- Supports the overhanging front end of a load rail, on a roller that lets the rail shift sideways.
- Datum: the beam's root, on its centreline; x forward.
- Above: the flat rail, which covers the beam only from 3 mm inboard of the centreline outward. Two M5 screws come down through it at x 34 and 104, 23 mm outboard.
- At the root: a steel plate, 70 x 45 x 5, welded on with its top edge flush with the beam's.
- Below: a 30 mm roller lying along x, from x 42 to 185, its top 30 mm under the rail. It sits 26 mm inboard of the centreline and moves to 14 mm outboard; under load it stays 21 mm inboard.
- Load: up to 1,600 N through the rail.
- In the front end: a plastic buffer, 64 x 20, held by two M5 screws from the side at x 121 and 137. The rail ends at x 194.
- Left and right rails need one each: 300 a year.

Rail and roller are 30 mm apart, so a hollow section of that height fills the gap without any machining. I take 70 x 30 x 2.5 in S235, sawn to 189 mm, which ends 5 mm short of the rail.

The width comes from the roller's 40 mm of travel. With 5 mm outer corners, the flat underside reaches 30 mm to either side, so the roller never runs onto a radius.

Under load the roller presses 13 mm from a side wall's middle. That is 1,600 / 143 = 11 N per mm of length, and bends the lower wall to about 110 MPa.

The upper wall bears more. The roller pushes up 18 mm inboard of the rail's edge, so the beam levers about that edge against its two screws, 26 mm outboard of it. They hold 1,600 x 18 / 26 = 1,100 N between them, and the edge presses on the middle of the wall with 2,700 N. Spread over the same 143 mm, and with the section's corners taken as stiff, that makes about 180 MPa. S235 yields at 235, so the wall holds with a factor of 1.3.

Walls of 2.5 mm are too thin to tap, so the rail's screws go into rivet nuts in 7 mm holes. All holes are drilled right through. Turned over, the same beam fits the other rail. The buffer slides into the open end, 65 x 25 inside.

The model, in build123d:

```python
"""Front beam."""

from build123d import *

HOOD_X = 364
RAIL_FRONT = 565
PAD_X = 440
PAD_SCREWS = (70, 326)
RAIL_BEAM, RAIL_BEAM_Y, ROOT_PLATE, NOSE_SCREW_XS = (70, 30, 2.5), 303, (5, 45), (492, 508)  # each beam lies on its roller over the whole travel
CLEAR = {3: 3.4, 4: 4.5, 5: 5.5, 6: 6.6, 8: 9, 10: 11}
RIVET_NUT = {5: (7, 9.5), 6: (9, 12)}  # hole and length; they give thin walls their threads
UP = (0, 0, 1)
FRONT = (1, 0, 0)
LEFT = (0, 1, 0)
RIGHT = (0, -1, 0)
CUT = Mode.SUBTRACT
STANDING = (Align.CENTER, Align.CENTER, Align.MIN)


def facing(x, y, z, way=UP, across=None):
    """A plane at a point, whose z points the given way."""
    return Plane((x, y, z), across or (LEFT if way[0] else FRONT), way)


def level(z, way=UP):
    return facing(0, 0, z, way)


def disc(d, z0, z1, points=((0, 0),), plane=Plane.XY, mode=Mode.ADD):
    with Locations(*[plane.location * Pos(x, y, min(z0, z1)) for x, y in points]):
        Cylinder(d / 2, abs(z1 - z0), align=STANDING, mode=mode)


def slab(length, width, z0, z1, radius=0.0, points=((0, 0),), plane=Plane.XY, mode=Mode.ADD):
    """A rectangular pad or window with round corners."""
    with BuildSketch(plane.offset(z0)) as outline:
        with Locations(*points):
            RectangleRounded(length, width, radius) if radius else Rectangle(length, width)
    extrude(outline.sketch, z1 - z0, mode=mode)


def holes(d, plane, points, depth):
    disc(d, 0, -depth, points, plane, CUT)


def box_tube(size, length, plane):
    """Hollow section (width, height, wall), centred on the plane's origin and running along its z."""
    width, height, wall = size
    slab(width, height, -length / 2, length / 2, 2 * wall, plane=plane)
    slab(width - 2 * wall, height - 2 * wall, -length / 2, length / 2, wall, plane=plane, mode=CUT)


ALONG_X, ALONG_Y = facing(0, 0, 0, FRONT), facing(0, 0, 0, RIGHT)  # their own x, y are the product's y, z and x, z
PAD_POINTS = [(end * PAD_X + off, PAD_SCREWS[1]) for end in (1, -1) for off in (PAD_SCREWS[0] / 2, -PAD_SCREWS[0] / 2)]
ROOT_X = HOOD_X + 2
BEAM_ROOT = ROOT_X + ROOT_PLATE[0]
BEAM_POINTS = [(x - BEAM_ROOT, y - RAIL_BEAM_Y) for x, y in PAD_POINTS[:2]]


def rail_beam(tip):
    """Runs along x from its root at the origin. It is drilled right through, so it serves either side."""
    length = tip - BEAM_ROOT
    box_tube(RAIL_BEAM, length, ALONG_X.offset(length / 2))
    holes(RIVET_NUT[5][0], level(RAIL_BEAM[1] / 2), BEAM_POINTS, RAIL_BEAM[1])


with BuildPart() as beam:
    rail_beam(RAIL_FRONT - 5)
    holes(CLEAR[5], ALONG_Y.offset(RAIL_BEAM[0] / 2), [(x - BEAM_ROOT, 0) for x in NOSE_SCREW_XS], RAIL_BEAM[0])

result = beam.part
```
